- A syringe lies between two level plates in a toy's swing drive, held at its flange. This piece steadies the barrel 10 mm further along, so that the syringe can't tilt.
- The plates are 2.5 mm thick, 14 mm apart inside and 18.5 mm wide. Each can take a slot across the barrel, up to 8 mm long.
- The barrel is 10.4 mm in diameter, midway between the plates. This piece goes on over the nozzle end.
- Two upright screws, 2.2 mm thick, pass 4.8 mm nearer the flange than this piece's middle.
- The rod pushes with up to 15 N along the barrel; only side forces arrive here.
- Put together by a child, without glue. 5,000 a year.

An upright plate with a hole does this job, and a laser cuts it from 2.5 mm plywood. The hole is 10.6 mm: 0.2 mm of play lets the barrel slip through, yet keeps it straight.

In a height of 14 mm that leaves only 1.7 mm of wood above and below the barrel. I put the tabs exactly there. Each is 7 mm wide and 2.5 mm high, so 4.2 mm of wood stands there, and the thinnest place is now 2.5 mm, at the corners where the tabs begin. To the sides the collar is as wide as the plates, 18.5 mm, which leaves almost 4 mm beside the hole.

The sheet's thickness keeps it 2.4 mm clear of the two screws. The tabs' corners have 0.5 mm lead-ins, and the slots' grip holds the piece without glue.

The model, in OpenSCAD:

```openscad
// Swing collar.

$fn = 96;

T = 2.5;  // basswood plywood for model kits; each batch is measured, and slots and widths follow it
LEAD = 0.5;  // lead-in chamfer on the corners of tabs and the mouths of notches
SIDE_PLAY = 0.25;  // between nested links, on each side
SLIP = 0.2;  // a hole is so much wider than the barrel or nut that slips into it
OUTER_W = 30;  // boom bars and bucket brackets
MIDDLE_W = OUTER_W - 2 * (T + SIDE_PLAY);  // stick bars
CRADLE_W = MIDDLE_W - 2 * (T + SIDE_PLAY);
CRADLE_GAP = CRADLE_W - 2 * T;

WORK_OUTSIDE = 10.4;  // 2.5 ml, on the arm
HEAD_W = 18.5;
COLLAR_TAB = 7;

length = HEAD_W;
gap = CRADLE_GAP;
tab = COLLAR_TAB;
bore = WORK_OUTSIDE + SLIP;

// A strip along y whose ends are tabs, with a lead-in at each corner.
module tabs(width, length) {
    x = width / 2;
    y = length / 2;
    half = [[x - LEAD, -y], [x, LEAD - y], [x, y - LEAD], [x - LEAD, y]];
    polygon(concat(half, [for (p = half) -p]));
}

linear_extrude(height = T, center = true)
    difference() {
        union() {
            square([length, gap], center = true);
            tabs(tab, gap + 2 * T);
        }
        circle(d = bore);
    }
```
